A robot's gripper beam hangs from its flange by a spacer box: a top plate, the beam 110 mm below it, and three upright cross walls between, each 16 mm thick, with centres 98 mm apart. The cross walls alone would lean over when the tool is held with the beam upright and its 113 kg pulls along the beam. A panel is needed on each of the two open sides, 80 a year, to stop that; cables are tied along it, and nothing may stick out where they rub.

With the beam upright, the tool pulls along it with 113 x 9.81 = 1,109 N, or 555 N for each panel. A flat plate screwed to all three cross walls resists this in its own plane, where it is very stiff.

I mill it from 6061, 224 mm long and the full 110 mm high. Four M6 screws go into each cross wall, 24 mm apart in height. Spread like this, they hold the wall's angle as well as its position.

The shear stress is well under 1 MPa, so the load doesn't set the thickness. The screws do: their 6 mm heads are sunk 7 mm, to keep them away from the cables, and 5 mm of metal stays under them. That makes 12 mm. Two 5.5 mm holes take cable ties. Turned round, the panel also fits the opposite side, so one part serves both, and tumbling takes off its sharp edges before it is anodised.

CAD program (OpenSCAD, mm):

```openscad
// Box side.

$fn = 96;

CLEARANCE_5 = 5.5;  // ISO 273 medium
CLEARANCE_6 = 6.6;
COUNTERBORE_6 = 11;

BOX_HEIGHT = 110;
BOX_WIDTH = 224;
BOX_DEPTH = 200;
BOX_SIDE = 12;
WEBS = [-98, 0, 98];
WEB_SIDE_SCREWS = [16, 40, 64, 88];
GRIP = 5;  // what a screw's head clamps

eps = 0.01;

module disc(d, z0, z1) {
    translate([0, 0, z0]) cylinder(d = d, h = z1 - z0);
}

// A clearance hole under a counterbore; z = 0 is the face under the head.
module clear(sunk) {
    disc(CLEARANCE_6, -GRIP - eps, eps);
    disc(COUNTERBORE_6, 0, sunk);
}

module side() {
    inside = BOX_DEPTH / 2 - BOX_SIDE;

    rotate([90, 0, 0])
        difference() {
            translate([-BOX_WIDTH / 2, 0, inside])
                cube([BOX_WIDTH, BOX_HEIGHT, BOX_SIDE]);

            for (x = WEBS, z = WEB_SIDE_SCREWS)
                translate([x, z, inside + GRIP])
                    clear(BOX_SIDE);

            // for cable ties
            for (x = [-83, 58])
                translate([x, 52, 0])
                    disc(CLEARANCE_5, 0, BOX_DEPTH / 2 + eps);
        }
}

side();
```
